Two of these, 200,000 a year, stand face to face and carry the heating tubes of a cotton candy machine; heights are from the table, x and y from the spindle axis, and the inner face is at x = 44. It takes the 8 mm cap ends of two tubes at y = ±19, height 113.5, stands on a frame at height 73 with 2.9 mm screws at (55, ±39), leaving room for a raised lead hole about (54, 14), and holds by M3 screws a reflector (y = ±8, height 98.5), a guard at height 121.5 (x = 51, y = 0), a thermostat (y = ±12, height 85) and an earth tag or fuse clip (y = 24, height 91). A shroud leaves radius 74.5 inside up to height 113, narrows to 66.4 at height 121.5 and has a mouth of radius 60.5 at height 124, through which no 8.6 mm finger may reach the live tube ends at x = 55.

The holder sits beside glowing tubes, so it is stainless steel 430, 0.8 mm thick, stamped and folded in a progressive die. The same piece serves both ends when turned half round.

An upright wall carries the tubes in 8.3 mm holes, which leave the caps 0.3 mm to expand. At the bottom, two feet 10 mm wide fold outward to the screws. Between them no sheet folds out, so the raised lead hole has room.

The top folds outward too, as a roof over the live ends. It reaches x = 63 in the middle and tapers toward its ends, yet its edge stays at least 62 mm from the axis. That is beyond the shroud's mouth, with 2.5 mm of height between them, so a finger can't get past.

Guard and thermostat screw into M3 threads in drawn collars, which give 1.8 mm of thread in a 0.8 mm sheet and save loose nuts.

The part in FreeCAD (millimetres):

```python
"""Tube holder."""

import FreeCAD as App
import Part
from FreeCAD import Vector

WALL = 2
DECK_Z = 71
CLEAR_D = 3.4
FRAME_Z = DECK_Z + WALL
HEATER_T = 0.8
BEND_R = 1
TUBE_Y = 19
TUBE_Z = 113.5
CAP_HOLE = 8.3
HOLDER_X, HOLDER_HALF, HOLDER_FOOT_X, HOLDER_FOOT_W, CORNER_R = 44, 44, 59.5, 10, 2
ROOF = [(47, HOLDER_HALF), (63, 16)]  # corners of the holder's top flange, which shuts the shroud's mouth over the terminals
HOLDER_SCREW = (55, HOLDER_HALF - HOLDER_FOOT_W / 2)
THERMOSTAT_Y, THERMOSTAT_Z = 12, 85  # its screws, 24 apart; low in the fan's air, beside the feet
STUD_Y, STUD_Z = 24, 91  # earth screw on one holder, fuse clip on the other
SEAT_HOLE_Y = 8
SEAT_HOLE_Z = 98.5
GUARD_Z = 121.5
GUARD_SCREW_X = 51
SCREW_D, THREAD_COLLAR_H = 3, 1  # M3, in collars drawn from the sheet

X, Y, Z = Vector(1, 0, 0), Vector(0, 1, 0), Vector(0, 0, 1)

(x0, y0), (x1, y1) = ROOF
inner_x = HOLDER_X + HEATER_T
bend = BEND_R + HEATER_T  # outer radius of the bends

# bent sheet: foot, wall and top flange
profile = [
    (HOLDER_FOOT_X, FRAME_Z),
    (HOLDER_X, FRAME_Z),
    (HOLDER_X, GUARD_Z),
    (x1, GUARD_Z),
    (x1, GUARD_Z - HEATER_T),
    (inner_x, GUARD_Z - HEATER_T),
    (inner_x, FRAME_Z + HEATER_T),
    (HOLDER_FOOT_X, FRAME_Z + HEATER_T),
]
points = [Vector(x, -HOLDER_HALF, z) for x, z in profile]
holder = Part.Face(Part.makePolygon(points + points[:1])).extrude(Y * (2 * HOLDER_HALF))
for x, radius in ((HOLDER_X, bend), (inner_x, BEND_R)):
    edges = [
        e for e in holder.Edges
        if abs(e.tangentAt(e.FirstParameter).y) > 0.99 and abs(e.CenterOfMass.x - x) < 0.01
    ]
    holder = holder.makeFillet(radius, edges)

# gap between the two feet
gap_half = HOLDER_HALF - HOLDER_FOOT_W
holder = holder.cut(
    Part.makeBox(HOLDER_X, 2 * gap_half, HEATER_T + BEND_R, Vector(HOLDER_X / 2, -gap_half, FRAME_Z))
)

# slanted ends of the top flange
for j in (-1, 1):
    corners = [Vector(x, j * y, GUARD_Z) for x, y in ((x0, y0), (x1, y1), (x1, y0), (x0, y0))]
    holder = holder.cut(Part.Face(Part.makePolygon(corners)).extrude(Z * -HEATER_T))

# corners of the feet and the top flange
corner_edges = [
    e for e in holder.Edges
    if abs(e.tangentAt(e.FirstParameter).z) > 0.99 and x0 - 0.1 < e.CenterOfMass.x < x1 + 0.1
]
holder = holder.makeFillet(CORNER_R, corner_edges)

# holes in the wall and the feet
wall_holes = [
    Part.makeCylinder(d / 2, HEATER_T, Vector(HOLDER_X, y, z), X)
    for d, y, z in (
        (CAP_HOLE, -TUBE_Y, TUBE_Z),
        (CAP_HOLE, TUBE_Y, TUBE_Z),
        (CLEAR_D, -SEAT_HOLE_Y, SEAT_HOLE_Z),
        (CLEAR_D, SEAT_HOLE_Y, SEAT_HOLE_Z),
        (CLEAR_D, STUD_Y, STUD_Z),
    )
]
foot_holes = [
    Part.makeCylinder(CLEAR_D / 2, HEATER_T, Vector(HOLDER_SCREW[0], j * HOLDER_SCREW[1], FRAME_Z))
    for j in (-1, 1)
]
holder = holder.cut(wall_holes + foot_holes)

# threaded collars for the guard and the thermostat
screws = [
    (Vector(GUARD_SCREW_X, 0, GUARD_Z), -Z),
    (Vector(inner_x, -THERMOSTAT_Y, THERMOSTAT_Z), -X),
    (Vector(inner_x, THERMOSTAT_Y, THERMOSTAT_Z), -X),
]
for position, direction in screws:
    collar = Part.makeCylinder((SCREW_D + HEATER_T) / 2, HEATER_T + THREAD_COLLAR_H, position, direction)
    thread = Part.makeCylinder(SCREW_D / 2, HEATER_T + THREAD_COLLAR_H, position, direction)
    holder = holder.fuse(collar).cut(thread)

result = holder.removeSplitter()
Part.show(result)
```
